At the rear end of a robot joint's cable tube, a small bearing must be clamped and a magnetic ring carried that shows the output angle. Heights start at the bearing's outer face. The bearing is 17 × 23 × 4 mm; its inner ring, up to 18.9 mm diameter, sits on the tube against a shoulder, while its outer ring turns with the motor at 3,000 rpm. The tube goes on for 2.6 mm with an M17 × 0.5 thread, and wires run through it. The magnetic ring measures 20 × 30 × 1.5 mm and must end level with the tube, 0.5 mm below its reader. Tightening is possible only from the rear. Apart from the clamping force there is no load. The yearly number is 9,000.

Only 2.6 mm of height is available for thread, clamp and magnet seat, so one turned nut does all three. The thread has five turns. I choose 7075 because the wall between thread and magnet seat is just 1.5 mm, and this alloy's threads are stronger than those of 6061.

The foot is 18.9 mm across and 0.3 mm high. It presses on the inner ring alone and lifts the rest of the nut clear of the spinning outer ring.

Above it, a flange of 23 mm diameter and 0.8 mm thickness supports the magnetic ring. The ring is bonded on a 19.94 mm seat, with 0.03 mm a side for the glue, and its top lies level with the nut's.

A slot 2 mm wide and 1 mm deep runs across the top for a forked driver, which fits over the tube's open end.

CAD program (build123d, mm):

```python
"""Large encoder nut. The bearing's outer face, where the brief's heights start, is at z = 19.4; z points to the rear."""

import math
from collections import namedtuple
from types import SimpleNamespace
from build123d import *

BOND = 0.03  # glue line in a turned seat
TUBE_PLAY = 0.005  # a side: the cable tube is ground to g6 for the ground bores of output bearing and flexspline
Thread = namedtuple("Thread", "pitch core clear head key sink sunk")
METRIC = {2: Thread(0.4, 1.6, 2.4, 3.8, 1.5, 4.4, 2.3), 2.5: Thread(0.45, 2.05, 2.9, 4.5, 2, 5, 2.8), 3: Thread(0.5, 2.5, 3.4, 5.5, 2.5, 6, 3.3), 4: Thread(0.7, 3.3, 4.5, 7, 3, 8, 4.4),
          5: Thread(0.8, 4.2, 5.5, 8.5, 4, 9.5, 5.4), 6: Thread(1, 5, 6.6, 10, 5, 11, 6.5), 8: Thread(1.25, 6.8, 9, 13, 6, 15, 8.6)}
Ring = namedtuple("Ring", "m length count pcd start")  # a circle of screws or pins
Bearing = namedtuple("Bearing", "name bore outside width")
Plug = namedtuple("Plug", "poles pitch length height walls pins", defaults=(1.5, 0))  # on a board; pins: how far these stand behind its middle
Pads = namedtuple("Pads", "poles pitch hole lane")  # a row of plated holes that wires are soldered into
Coupler = namedtuple("Coupler", "name poles pitch amps length width height nose latch")  # a mated pair of crimp housings, wire to wire
NOTCH_DEPTH = 5
SCREW_RETREAT = 1
BEARING_WALL = 3
NUT_FOOT = 19.4
NUT_FLANGE = 19.7
MAGNET_FOOT = 20.5
MAGNET_TOP = 22
NUT_SLOT = (2, 1)
BOARD = 1.6
WIRE_GAP = 0.2
POWER, BUS = Coupler("Power", 2, 8, 30, 42, 16, 8.5, 8, 0), Coupler("Bus", 6, 3, 10, 25, 10, 8.5, 6, 2.5)  # sizes of Powerpole 30 and of Micro-Fit+ 2 x 3
CAP_SCREW_SEAT = 1.7


def joint_size(**given):
    """The stack of one size of joint, worked out from its parts."""
    s = SimpleNamespace(**given)
    s.flange_r = s.skirt_r - 0.2
    s.race_z = s.flange + 1
    s.web_z = s.race_z + s.race_width
    s.case_z = s.web_z + s.web
    s.gear_top = s.web_z + s.cup_height
    s.spline_z = s.gear_top - s.spline_width
    s.carrier_z = s.spline_z + s.spline_seat
    s.seal_z = s.gear_top + 1
    s.front_z = s.seal_z + s.seal.width + 0.5
    s.floor_z = s.front_z + s.bearing.width
    s.drum_z = s.floor_z + 2
    s.rotor_z = s.drum_z - s.overhang
    s.stack_z = s.rotor_z + 1
    s.rotor_top = s.rotor_z + s.rotor
    s.drum_top = s.rotor_top - s.overhang
    s.rear_z = s.drum_top + 1
    s.wave_z = s.rear_z + s.bearing.width
    s.bearing_boss_r = s.bearing.outside / 2 + BEARING_WALL
    s.roof_z = s.rotor_top + 1
    s.motor_top = max(s.plate_top, s.deck_z)
    s.carrier_top = s.deck_z - 7
    s.coil_r = (s.gap_r + 1.3, s.stator_r - s.stator_rim)
    s.trough_r = (s.coil_r[0] - 1.5, s.coil_r[1] + 1)
    head = METRIC[s.spline.m].head
    s.head_trough_r = ((s.spline.pcd - head) / 2 - 0.85, (s.spline.pcd + head) / 2 + 0.15)
    s.head_trough_top = s.gear_top + s.spline.m + 0.6
    s.coil_z = (s.stack_z - s.coil, s.stack_z + s.stack + s.coil)
    s.tube_r = s.boss_bore_r - TUBE_PLAY
    s.pad_r = s.r - (s.cap.pcd - METRIC[s.cap.m].clear) / 2 + 0.6
    s.board_z = s.deck_z + s.post_height
    s.board_top = s.board_z + BOARD
    s.wire_r = s.case_r - NOTCH_DEPTH / 2
    s.plug_r = s.wire_r - s.bend - 0.5
    s.groove_z = s.flange / 2 + 0.8
    s.flutes = s.link._replace(pcd=2 * s.case_r)
    s.head_room_z = SCREW_RETREAT + s.link.length + s.link.m
    s.lane = s.wire + WIRE_GAP
    s.plate = Ring(3, 12, 2, s.tie.pcd, 33)
    s.case_dowel = Ring(3, 8, 1, s.tie.pcd, s.case_dowel_way)
    s.link_seat = s.flange - METRIC[s.link.m].sunk
    s.race_seat = s.race_z + METRIC[s.race.m].sunk
    s.hub_seat = s.web_z - METRIC[s.hub.m].sunk
    s.cup_seat = s.web_z + s.boss + s.washer
    s.link_depth = thread_depth(s.link, s.link_seat)
    s.race_depth = thread_depth(s.race, s.case_z - s.race_seat)
    s.spline_depth = thread_depth(s.spline, s.spline_width)
    s.tie_depth = thread_depth(s.tie, s.deck_z - s.carrier_z)
    s.plate_depth = thread_depth(s.plate, s.deck_z - s.carrier_top)
    s.cap_depth = thread_depth(s.cap, CAP_SCREW_SEAT)
    s.cup_depth = thread_depth(s.cup, s.boss + s.washer)
    s.branch_face = Location(Plane((s.branch, 0, s.out), x_dir=(0, 0, 1), z_dir=(1, 0, 0)))
    return s


def thread_depth(ring, grip):
    """The tap goes two pitches past the screw's tip."""
    return round(ring.length - grip + 2 * METRIC[ring.m].pitch, 1)


LARGE = joint_size(
    name="Large", rated=126, peak=150,
    r=59, out=74, rim=138, branch=65, branch_mark=0, lid_r=48, cap=Ring(3, 8, 4, 111, 45),
    wall=4.5, mouth_r=51.5, rim_depth=11, collar=13, skirt_r=56.2, web=6, web_r=39,  # housing
    flange=8, pilot_r=42, pilot=3, groove_r=54.5, groove=2.8, key_bore=4.5, link=Ring(4, 12, 12, 99, 15), dowel=Ring(4, 10, 1, 99, 180),  # output flange
    race_r=50, race_width=15, roller_r=35, roller=4, recess_r=20, recess=3, race=Ring(4, 25, 12, 89, 0), hub=Ring(5, 18, 12, 52, 2.5),  # crossed roller bearing
    pitch_d=63.5, spline_r=42.5, spline_width=10, cup_height=32, boss_r=20, boss_bore_r=10, boss=5, spline=Ring(4, 16, 16, 75, 0), cup=Ring(5, 16, 8, 30, 0),  # gear, size 25
    washer=2, case_r=51, case_bore_r=33.3, spline_seat=6, plate_top=102, deck_z=104, tie=Ring(4, 60, 4, 94, 53), case_dowel_way=188,  # gear case and motor carrier
    stator_r=42.5, stack=26, coil=5.5, gap_r=31.5, stator_rim=2.2, rotor=28, rotor_bore_r=25.5, overhang=3.5,  # motor 85 x 26
    bearing=Bearing("6805", 25, 37, 7), steady=Bearing("6703", 17, 23, 4), seal=Bearing("G", 25, 32, 4), wave=Bearing("wave", 31, 36.6, 0.5),
    end_r=12, flats=22.8, shaft_bore_r=10.25, tube_bore_r=7.5,  # rotor shaft and cable tube
    brake_r=34, disc_r=26, brake=Ring(3, 16, 3, 58, 30), outer_track=(19, 24), inner_track=(10, 15),  # brake and encoders
    post=Ring(3, 5, 3, 93, 66), post_height=22, board_r=50.5, board_bore_r=8, motor_way=124, motor_plug=Plug(3, 3.5, 20, 5.2, pins=8.5), phase=2,  # drive board, with a plug of size MR30
    tail_r=38, pads=(Pads(2, 5, 2.3, -2.5), Pads(4, 2, 0.9, 7)), wire=2.6, bend=8, loop_r=37.5, couplers={POWER: 22.5, BUS: -18.5})  # harness
DOWN = (Align.CENTER, Align.CENTER, Align.MAX)


def broken(profile):
    """The corners of a profile; a third number is the chamfer there."""
    corners = []
    for before, (r, z, *size), after in zip([profile[-1], *profile], profile, [*profile[1:], profile[0]]):
        if not size:
            corners.append((r, z))
            continue
        for other in (before, after):
            share = size[0] / math.dist((r, z), other[:2])
            corners.append((r + (other[0] - r) * share, z + (other[1] - z) * share))
    return corners


def half_section(profile):
    with BuildSketch(Plane.XZ) as sketch:
        with BuildLine():
            Polyline(*broken(profile), close=True)
        make_face()
    return sketch.sketch


def encoder_nut_profile(s):
    bore, foot, seat = s.steady.bore / 2, ball_track(s.steady), s.inner_track[0]
    return [(bore, NUT_FOOT), (foot, NUT_FOOT), (foot, NUT_FLANGE), (seat + 1.5, NUT_FLANGE), (seat + 1.5, MAGNET_FOOT), (seat - BOND, MAGNET_FOOT), (seat - BOND, MAGNET_TOP, 0.3), (bore, MAGNET_TOP)]


def ball_track(bearing):
    return bearing.bore / 2 + 0.16 * (bearing.outside - bearing.bore)


s = LARGE

with BuildPart() as nut:
    revolve(half_section(encoder_nut_profile(s)), Axis.Z)
    with Locations((0, 0, MAGNET_TOP)):  # slot for a forked driver
        Box(2 * s.inner_track[1], *NUT_SLOT, align=DOWN, mode=Mode.SUBTRACT)

result = nut.part
```
